Please design the shaft that ties a servo's output gear to its lower bearing and its angle sensor. Zero is the top face of the lower bush; up is positive.

The bush has a 1.2 mm bore and reaches down to -2.0 mm. Its top face must take any push on the output. Below it, from -2.9 to -6.1 mm, sits the sensor's plastic rotor, with a slot 0.88 mm wide in a 1.17 mm round hole; it must follow without play.

A loose gear with a 1.80 mm bore turns on the shaft between 1.7 and 5.5 mm. The output gear begins at 5.6 mm, with a reamed 1.75 mm bore in which the shaft is fixed; the bore is free up to 9.4 mm.

With the steering jammed, the bush pushes sideways with 43 N. Everything but the sensor is greased. 200,000 shafts a year.

Two diameters answer all the round fits. The upper part is 1.77 mm: 0.03 mm of play in the loose gear and 0.02 mm tight in the output gear, so one ground surface serves both. It ends at 8.8 mm, 3.2 mm inside the output gear. The tail is 1.17 mm for the bush, and the step between them, 0.3 mm wide, stands on the bush and takes pushes.

Bending is worst where the shaft enters the output gear: 43 N x 6.6 mm / 0.544 mm³ is about 520 MPa. That calls for hardened steel. Stainless 420 at 52 HRC carries it and resists rust.

The blank is headed from wire, its tail extruded in the same machine, which suits 200,000 a year. After hardening, the rounds, shoulder and flats are ground.

Two flats, 0.90 mm apart, are 0.02 mm tight in the rotor's slot. They end 0.4 mm below the bush, which therefore runs on a full round. Both ends have 0.3 mm chamfers.

The model, in FreeCAD:

```python
"""Output shaft. Its shoulder, at z = 0, stands on the lower bush, so that a push on the output passes by the loose gear and the sensor."""

import FreeCAD as App
import Part
from FreeCAD import Vector

DECK_Z = 19.2
SEAT_WALL = 0.8
LEAD_IN = 0.3
RUN = 0.03
SECOND_BORE, SHAFT_TOP, SHAFT_FLATS, SHAFT_KEY_L = 1.8, 28, 0.9, 3
SHAFT_D = SECOND_BORE - RUN
DECK_BUSH_BORE = 1.2
DECK_BUSH_L = 2
TAIL_D = DECK_BUSH_BORE - RUN
POT_FACE_Z = DECK_Z - DECK_BUSH_L - SEAT_WALL
SHAFT_END_Z = POT_FACE_Z - SHAFT_KEY_L
SHAFT_FLATS_L = SHAFT_KEY_L + SEAT_WALL / 2

end = SHAFT_END_Z - DECK_Z
top = SHAFT_TOP - DECK_Z
shaft = Part.makeCylinder(SHAFT_D / 2, top)
tail = Part.makeCylinder(TAIL_D / 2, -end, Vector(0, 0, end))
shaft = shaft.fuse(tail).removeSplitter()
rims = [e for e in shaft.Edges if min(abs(e.CenterOfMass.z - z) for z in (end, top)) < 1e-4]
shaft = shaft.makeChamfer(LEAD_IN, rims)
for y in (SHAFT_FLATS / 2, -SHAFT_FLATS / 2 - TAIL_D):
    shaft = shaft.cut(Part.makeBox(TAIL_D, TAIL_D, SHAFT_FLATS_L, Vector(-TAIL_D / 2, y, end)))

result = shaft
Part.show(result)
```
